A small controller in a lamp's lead has four push switches and three indicator lamps on its board. Design what the finger touches, and keep drips off the board.

Take the centre of the board's face as the datum. The board is 66 × 16 mm, with wires soldered 30.5 mm from the centre at both ends. The switches are 2.5 mm high, in a row along the length at ±7 and ±21 mm. The lamps are at 14 mm along, at −3.5, 0 and 3.5 mm across, and must show through.

The case's top has its inner face 4.3 mm above the board and is 1.5 mm thick. It has a 6.6 mm hole over each switch and a 1.6 mm hole over each lamp. Case and board are closed on each other when the controller snaps shut. Keys must return by themselves and not press the switches at rest. 50,000 a year.

Separate keys would leave a gap round each key and three open lamp holes, so all four belong to one closed mat of translucent silicone. It shuts the lamp holes too, and the light shines through.

The mat is 59 × 15.7 mm, which keeps it inside the wires, and 1.2 mm thick. A skirt of the same thickness runs round the switches down to the board. It is moulded 0.4 mm too tall, so the closing case squeezes it on the board.

Each key is 6 mm across, has 0.3 mm of play round it in its hole and stands 1.2 mm out of the case. It hangs in a web 0.5 mm thick and 1.8 mm wide, which bends under the finger and lifts the key again. A 3 mm plunger below ends 0.15 mm above the switch, so nothing is pressed at rest.

Compression moulding suits it: the parting lies at the mat's top face, and no shape is undercut.

The part in CadQuery (millimetres):

```python
"""Keypad. One closed, translucent mat, squeezed between the case's top and the board: it shuts the key and lamp holes, and its skirt runs round the parts. z = 0 is the board's face."""

import cadquery as cq

BOARD_T = 1
CASE_H = 10
WALL = 1.5
CASE_PLAY = 0.15
RAIL_W = 1.2
RAIL_TOP = 3.2
BOARD_W = 16
KEY_PITCH = 14
KEY_D = 6
KEY_OUT = 1.2
PLUNGER_D = 3
SWITCH_H = 2.5
KEY_GAP = 0.15  # between plunger and switch
MAT_L, MAT_T, MAT_R, MAT_SQUEEZE = 59, 1.2, 1.7, 0.4
WEB_R, WEB_T = 4.8, 0.5  # each key hangs in a thin, closed web of the mat
MAT_TOP = CASE_H - WALL - RAIL_TOP - BOARD_T
KEYS = [((i - 1.5) * KEY_PITCH, 0) for i in range(4)]

width = BOARD_W - 2 * CASE_PLAY

mat = (
    cq.Workplane("XY", origin=(0, 0, MAT_TOP))
    .rect(MAT_L, width)
    .extrude(-MAT_TOP - MAT_SQUEEZE)
    .edges("|Z")
    .fillet(MAT_R)
)
cavity = (
    cq.Workplane("XY", origin=(0, 0, MAT_TOP - MAT_T))
    .rect(MAT_L - 2 * RAIL_W, width - 2 * RAIL_W)
    .extrude(-MAT_TOP)
    .edges("|Z")
    .fillet(MAT_R - RAIL_W)
)
webs = (
    cq.Workplane("XY", origin=(0, 0, MAT_TOP - WEB_T))
    .pushPoints(KEYS)
    .circle(WEB_R)
    .pushPoints(KEYS)
    .circle(KEY_D / 2)
    .extrude(-MAT_T)
)
keys = (
    cq.Workplane("XY", origin=(0, 0, MAT_TOP))
    .pushPoints(KEYS)
    .circle(KEY_D / 2)
    .extrude(WALL + KEY_OUT)
)
plungers = (
    cq.Workplane("XY", origin=(0, 0, MAT_TOP))
    .pushPoints(KEYS)
    .circle(PLUNGER_D / 2)
    .extrude(-(MAT_TOP - SWITCH_H - KEY_GAP))
)

result = (
    mat.cut(cavity)
    .cut(webs)
    .union(keys)
    .union(plungers)
    .faces(">Z")
    .edges()
    .fillet(KEY_OUT)
)
```
